- The operator's panel on the post of a driverless truck: a housing for a touch screen and five push buttons.
- Datum: centre of a flat steel back plate, 360 wide, 338 high, corners R30. The housing closes against it.
- Four pillars, 55 mm long with M5 male ends, stand on the plate at (±152, ±141). They are screwed into the housing first; M5 screws from behind the plate then hold their tapped ends.
- Screen: glass 245 × 183, standing 3 proud of a body of 276 × 210 × 20, centred 30 above the middle and leaning back 4°. Its glass should end flush with the surface round it.
- Buttons: 22 mm, five in a row at 60 pitch, 129 below the middle.
- A socket, a key switch and two aerials on M16 stems: two in each side, 113 and 58 below the middle, about 30 from the plate.
- Finger pressure and the odd knock; indoors.
- 300 a year.

Screen frame, bosses and button holes in one clean shell call for moulding. I use ABS with a 3 mm wall. The mould parts at the rim against the back plate, and the sides have 1° of draft. The housing is 80 mm deep at its middle, which leaves room for plugs behind the 20 mm screen.

The front leans back 4° with the screen. Round the window a frame of 298 × 232 is raised by 3 mm, the wall's own thickness, so the screen is bonded in from behind and its glass comes flush.

Four bosses inside meet the pillars 55 mm from the plate. They are 11 mm across at the top, with a 6 mm hole for a heat-set M5 insert. Stopping there keeps them short.

The five button holes are 22.8 mm. The four 16.5 mm side holes lie across the mould's opening direction, so they are drilled afterwards, which saves slides in the mould.

The model, in build123d:

```python
"""Console, drawn in the truck's coordinates: x across, y from the screen toward the back plate, z up.

The brief's datum, the centre of the back plate, lies at (0, 332, 1368) on the face that the housing closes against.
"""

import math
from build123d import *

SHEET = 3
POST_Y = 335
CONSOLE, CONSOLE_Y, CONSOLE_Z, CONSOLE_LEAN, CONSOLE_R = (360, 338), 252, 1368, 4, 30
CONSOLE_SCREWS = [(x, CONSOLE_Z + z) for x in (-152, 152) for z in (-141, 141)]
CONSOLE_BOSS_Y = 277
SHELL = 3
DRAFT = 1
SCREEN, SCREEN_UP, BEZEL, BUTTON_DOWN, BUTTON_PITCH, BUTTON = (246, 184), 30, 3, 129, 60, 22
SIDE_SOCKET, AERIAL_AT = (300, 1255), (305, 1310)
STEM_HOLE = 16.5
RIGHT = (1, 0, 0)
BEHIND = (0, 1, 0)
UP = (0, 0, 1)
SIDES = (-1, 1)
CUT = Mode.SUBTRACT


def about(size, middle=0):
    return middle - size / 2, middle + size / 2


def seat(at, way=UP, across=None):
    """A place whose z points along way."""
    return Plane(origin=at, x_dir=across or (BEHIND if way[0] else RIGHT), z_dir=way).location


def outline(corners):
    """A sketch through corners (u, v) or (u, v, radius)."""
    with BuildSketch() as sketch:
        Polygon(*(corner[:2] for corner in corners), align=None)
        for u, v, *radius in corners:
            if radius and radius[0]:
                fillet(sketch.vertices().sort_by_distance((u, v, 0))[0], radius[0])
    return sketch.sketch


def oblong(u, v, radius=0):
    return outline([(u[0], v[0], radius), (u[1], v[0], radius), (u[1], v[1], radius), (u[0], v[1], radius)])


def prism(axis, sketch, span, mode=Mode.ADD):
    """Extrudes a sketch over span along "x", "y" or "z"; it is drawn in the other two, in their order."""
    plane, way = {"x": (Plane.YZ.offset(span[0]), RIGHT), "y": (Plane.XZ.offset(-span[0]), BEHIND), "z": (Plane.XY.offset(span[0]), UP)}[axis]
    extrude(plane * sketch, amount=span[1] - span[0], dir=way, mode=mode)


def bosses(axis, spots, d, span, mode=Mode.ADD):
    middle = sum(span) / 2
    places = [{"x": ((middle, u, v), RIGHT), "y": ((u, middle, v), BEHIND), "z": ((u, v, middle), UP)}[axis] for u, v in spots]
    with Locations(*(seat(*place) for place in places)):
        Cylinder(d / 2, span[1] - span[0], mode=mode)


def holes(axis, spots, d, span):
    bosses(axis, spots, d, span, CUT)


def holes_under(seats, d, depth):
    with Locations(*seats):
        Cylinder(d / 2, depth, align=(Align.CENTER, Align.CENTER, Align.MAX), mode=CUT)


SCREEN_FACE = Pos(0, CONSOLE_Y, CONSOLE_Z) * Rot(90 - CONSOLE_LEAN, 0, 0)
SIDE_SEATS = [Pos(side * CONSOLE[0] / 2, POST_Y - SHEET, z) * Rot(0, 0, -side * DRAFT) * seat((0, y - POST_Y + SHEET, 0), (side, 0, 0), UP) for y, z in (SIDE_SOCKET, AERIAL_AT) for side in SIDES]


def upon(frames, spots, z=0, way=UP):
    return [frame * seat((x, y, z), way) for frame in frames for x, y in spots]


def along(frames, *levels):
    return [frame * Pos(0, 0, z) for frame in frames for z in levels]


def console_outline(inset=0):
    return oblong(about(CONSOLE[0] - 2 * inset), about(CONSOLE[1] - 2 * inset, CONSOLE_Z), CONSOLE_R - inset)


def console_body(inset):
    with BuildPart() as body:
        extrude(Plane.XZ.offset(SHEET - POST_Y) * console_outline(inset), amount=POST_Y - CONSOLE_Y + 30, taper=DRAFT)
        split(bisect_by=Plane(SCREEN_FACE).offset(-inset), keep=Keep.BOTTOM)
        fillet(body.faces().sort_by(Axis.Y)[0].edges(), 14 - inset)
        bezel = oblong(about(SCREEN[0] + 52 - 2 * inset), about(SCREEN[1] + 48 - 2 * inset), 14 - inset)
        extrude(SCREEN_FACE * Pos(0, SCREEN_UP, -inset) * bezel, amount=BEZEL, taper=20)
    return body.part


def console_shell():
    screen, tops = SCREEN_FACE * Pos(0, SCREEN_UP, 0), Plane.XZ.offset(-CONSOLE_BOSS_Y)
    with BuildPart() as console:
        add(console_body(0))
        add(console_body(SHELL), mode=CUT)
        for x, z in CONSOLE_SCREWS:
            long = CONSOLE_BOSS_Y - CONSOLE_Y - SHELL - (z - CONSOLE_Z) * math.tan(math.radians(CONSOLE_LEAN))
            flare = long * math.tan(math.radians(0.6 * DRAFT))
            with Locations(tops * Pos(x, z)):
                Cone(5.5, 5.5 + flare, long + 1, align=(Align.CENTER, Align.CENTER, Align.MIN))
                Cone(3, 3 - flare, long, align=(Align.CENTER, Align.CENTER, Align.MIN), mode=CUT)
        through = (CONSOLE_Y - 30, CONSOLE_BOSS_Y)
        prism("y", oblong(about(SCREEN[0]), about(SCREEN[1], screen.position.Z), 2), through, CUT)
        holes("y", [(at.position.X, at.position.Z) for at in upon([SCREEN_FACE], button_spots())], BUTTON + 0.8, through)
    return console.part


def button_spots():
    return [(k * BUTTON_PITCH, -BUTTON_DOWN) for k in range(-2, 3)]


with BuildPart() as console:
    add(console_shell())
    holes_under(along(SIDE_SEATS, 1), STEM_HOLE, 2 * SHELL)

result = console.part
```
